The machine needs a plate for its data, fixed for life to the rear of a painted iron housing. It has to stay on through oil mist and wiping.

Datum is the centre of a flat pad on the housing's rear face. The pad is 64 mm wide. Upward there are 39 mm to the housing's top edge, downward 41 mm to the bench. Four drilled holes, Ø2 × 6 mm deep, lie at x ±26.5 and y ±23.5 mm; they take round-head grooved pins of 2 mm, whose heads are 3.8 mm across and whose shanks are 5 mm long. There is no load beyond handling. Fitters handle the plate without gloves. We build 200 machines a year.

The pins fix the hole pattern, and the pad limits the width to 64 mm. I make the plate 60 × 54 mm, which leaves 2 mm of pad on each side and 2.4 mm of metal between each hole and the edge.

It is 0.8 mm thick. The 5 mm pins then still reach 4.2 mm into the iron. The holes are 2.2 mm, so the pins pass with 0.1 mm all round and their 3.8 mm heads cover them.

Aluminium 5052-H32 doesn't rust in a wiped, oily place. The outline and holes are laser cut from sheet in one go. R1.5 corners and deburring take the sharp edges off for bare hands.

CAD program (build123d, mm):

```python
"""Rating plate."""

from build123d import *

TAG_W, TAG_H, TAG_T = 60, 54, 0.8
TAG_R = 1.5
TAG_RIVETS = [(x, y) for x in (-26.5, 26.5) for y in (-23.5, 23.5)]
RIVET_D = 2
CLEAR = {2: 2.2, 3: 3.4, 4: 4.5, 5: 5.5, 6: 6.6, 8: 9}
CUT = Mode.SUBTRACT

with BuildPart() as plate:
    with BuildSketch():
        RectangleRounded(TAG_W, TAG_H, TAG_R)
        with Locations(*TAG_RIVETS):
            Circle(CLEAR[RIVET_D] / 2, mode=CUT)
    extrude(amount=TAG_T)

result = plate.part
```
